Pressure body of a clamp cylinder that rocks on two side pivots. Depths run back from its front face.

- Piston: 22 mm long, seals for a 50 mm bore, 90 mm stroke. It carries a magnet for outside switches.
- Rod: 16 mm. From the front it needs a scraper 24 x 2, a wiper 22 x 4, a bush 18 x 15 and a U-cup 22 x 4 (outside diameter x length).
- Pivots: at depth 11 on both sides, 13.96 mm spigots seated 27.5 mm from the centreline, held by M10 screws. The brackets are 63 mm apart.
- Front port: G1/8 at depth 11, 45 degrees up from one pivot.
- Rear cap: M55 x 1.5 spigot 13 mm long, with a 55.9 mm pilot and an O-ring beside its flange.
- Piston and seals enter from the rear.
- Proof pressure 1 MPa; thrust 1,570 N.
- 400 a year.

I turn tube and front cover from one bar of 6061, which saves a joint and a seal. Aluminium also lets the magnet work the switches. At 60 mm outside it clears each bracket by 1.5 mm.

The front wall is 30 mm thick, enough for scraper, wiper, bush and U-cup in a row and for the pivot threads beside them. The port cannot reach the chamber directly, so a 5 mm drilling runs lengthwise through the cover; a pressed ball closes its mouth.

Behind the wall come 2 mm of clearance, the 90 mm stroke and the 22 mm piston, so the bore runs to depth 144. A 4 mm cone then opens to 53 mm and leads the seals in past the cap's thread. Overall length is 164 mm.

The bore is honed, hard-anodised and polished against wear. The thinnest wall under pressure, 2 mm near the mouth, sees 1 MPa × 28 / 2 = 14 MPa.

The model, in FreeCAD:

```python
"""Barrel. Tube and front cover in one; origin on the front face, the tube along -z. The bore is honed, hard-anodised and polished."""

import math
import FreeCAD as App
import Part
from FreeCAD import Vector

CHAMFER, LEAD, BREAK = 1, 0.5, 0.3  # chamfers: threads and rims, lead-ins, small edges
DRILL_POINT = 140
COARSE = {5: 0.8, 8: 1.25, 10: 1.5}
BUSH_L = 15
BARREL_OD = 60
BARREL_L = 164
PIVOT_AT = 11
BORE, FRONT_WALL, ROD_CLEAR = 50, 30, 16.5
SCRAPER_OD = 24
SCRAPER_T = 2
GLAND_D, SEAL_W, SEAL_GROOVE, ROD_SEAL_AT = 22, 4, 4.5, 23
ROD_BUSH_OD, ROD_BUSH_AT = 18, SCRAPER_T + SEAL_W
RUN_OUT_D, RUN_OUT_W = 50.6, 2  # for the hone, at the blind end of the bore
CONE_D, CONE_L = 53, 4  # a 20 degree lead-in that opens wider than the cups' lips
CAP_SPIGOT = 13
CAP_THREAD = 55
MOUTH_D, MOUTH_L, MOUTH_LEAD, RELIEF_D, RELIEF_W = 56, 5.5, 1.4, 55.4, 3
PORT_ANGLE = 135
PORT_D = 9.728
PORT_CORE = 8.8
PORT_FACE, PORT_FACE_R, PORT_THREAD, PORT_DEPTH = 15, 29, 7.5, 10  # seal face and thread length of ISO 16030
AIRWAY, AIRWAY_R = 5, 18.5
BALL_SEAT = 5.5
BALL_DEPTH = 5.5
PIVOT_FACE, PIVOT_FACE_R, PIVOT_SEAT = 18, 29, 1.5
PIVOT_D = 14
PIVOT_SCREW = 10
PIVOT_THREAD = 12.5
PIVOT_DEPTH = 15
THREAD_END = BARREL_L - CAP_SPIGOT


def section(*points):
    """Half the section of a turned piece, from points (diameter, z)."""
    corners = [Vector(d / 2, 0, z) for d, z in points]
    return Part.Face(Part.makePolygon(corners + corners[:1]))


def turned(*points):
    """A turned piece about the z axis, from points (diameter, z)."""
    return section(*points).revolve(Vector(0, 0, 0), Vector(0, 0, 1), 360)


def point_length(d):
    return d / 2 / math.tan(math.radians(DRILL_POINT / 2))


def core(d):
    """The tap drill of a coarse thread."""
    return round(d - COARSE[d] + 0.01, 1)


def tapped(d, length, drill=None, depth=None):
    """The room of a blind tapped hole under z = 0: the thread at its major diameter, then the rest of the drilling."""
    drill, depth = drill or core(d), depth or length + 2 * COARSE[d]
    return turned((0, 0), (d, 0), (d, -length), (drill, -length), (drill, -depth), (0, -depth - point_length(drill)))


def recess(d, depth):
    """The room of a flat-bottomed seat under z = 0, with its lead-in."""
    return turned((0, 0), (d + 2 * BREAK, 0), (d, -BREAK), (d, -depth), (0, -depth))


def radial(angle, radius, z):
    """A place on the side of a round piece, looking outward."""
    way = Vector(math.cos(math.radians(angle)), math.sin(math.radians(angle)), 0)
    return App.Placement(way * radius + Vector(0, 0, z), App.Rotation(Vector(0, 0, 1), way)).toMatrix()


bush_end, relief = ROD_BUSH_AT + BUSH_L, THREAD_END - RELIEF_W
barrel = turned(
    (SCRAPER_OD + 2 * BREAK, 0), (BARREL_OD - 2 * CHAMFER, 0), (BARREL_OD, -CHAMFER), (BARREL_OD, BREAK - BARREL_L), (BARREL_OD - 2 * BREAK, -BARREL_L),
    (MOUTH_D + 2 * LEAD, -BARREL_L), (MOUTH_D, MOUTH_LEAD - BARREL_L), (MOUTH_D, MOUTH_L - BARREL_L), (CAP_THREAD, MOUTH_L - BARREL_L),
    (CAP_THREAD, -THREAD_END), (RELIEF_D, -THREAD_END), (RELIEF_D, -relief), (CONE_D, -relief), (BORE, CONE_L - relief),
    (BORE, -FRONT_WALL - RUN_OUT_W), (RUN_OUT_D, -FRONT_WALL - RUN_OUT_W), (RUN_OUT_D, -FRONT_WALL),
    (ROD_CLEAR, -FRONT_WALL), (ROD_CLEAR, -ROD_SEAL_AT - SEAL_GROOVE), (GLAND_D, -ROD_SEAL_AT - SEAL_GROOVE), (GLAND_D, -ROD_SEAL_AT),
    (ROD_CLEAR, -ROD_SEAL_AT), (ROD_CLEAR, -bush_end), (ROD_BUSH_OD, -bush_end), (ROD_BUSH_OD, -ROD_BUSH_AT - LEAD), (ROD_BUSH_OD + 2 * LEAD, -ROD_BUSH_AT),
    (GLAND_D, -ROD_BUSH_AT), (GLAND_D, -SCRAPER_T), (SCRAPER_OD, -SCRAPER_T), (SCRAPER_OD, -BREAK))

for angle in (0, 180):
    place = radial(angle, PIVOT_FACE_R, -PIVOT_AT)
    barrel = barrel.cut(Part.makeCylinder(PIVOT_FACE / 2, 5).transformed(place))
    barrel = barrel.cut(recess(PIVOT_D, PIVOT_SEAT).transformed(place))
    place = radial(angle, PIVOT_FACE_R - PIVOT_SEAT, -PIVOT_AT)
    barrel = barrel.cut(tapped(PIVOT_SCREW, PIVOT_THREAD, depth=PIVOT_DEPTH).transformed(place))

place = radial(PORT_ANGLE, PORT_FACE_R, -PIVOT_AT)
barrel = barrel.cut(Part.makeCylinder(PORT_FACE / 2, 5).transformed(place))
barrel = barrel.cut(tapped(PORT_D, PORT_THREAD, PORT_CORE, PORT_DEPTH).transformed(place))

# from the port to the rod side; a ball closes its mouth
mouth = Vector(AIRWAY_R * math.cos(math.radians(PORT_ANGLE)), AIRWAY_R * math.sin(math.radians(PORT_ANGLE)), 0)
barrel = barrel.cut(Part.makeCylinder(AIRWAY / 2, FRONT_WALL, mouth, Vector(0, 0, -1)))
barrel = barrel.cut(recess(BALL_SEAT, BALL_DEPTH).translated(mouth))

result = barrel.removeSplitter()
Part.show(result)
```
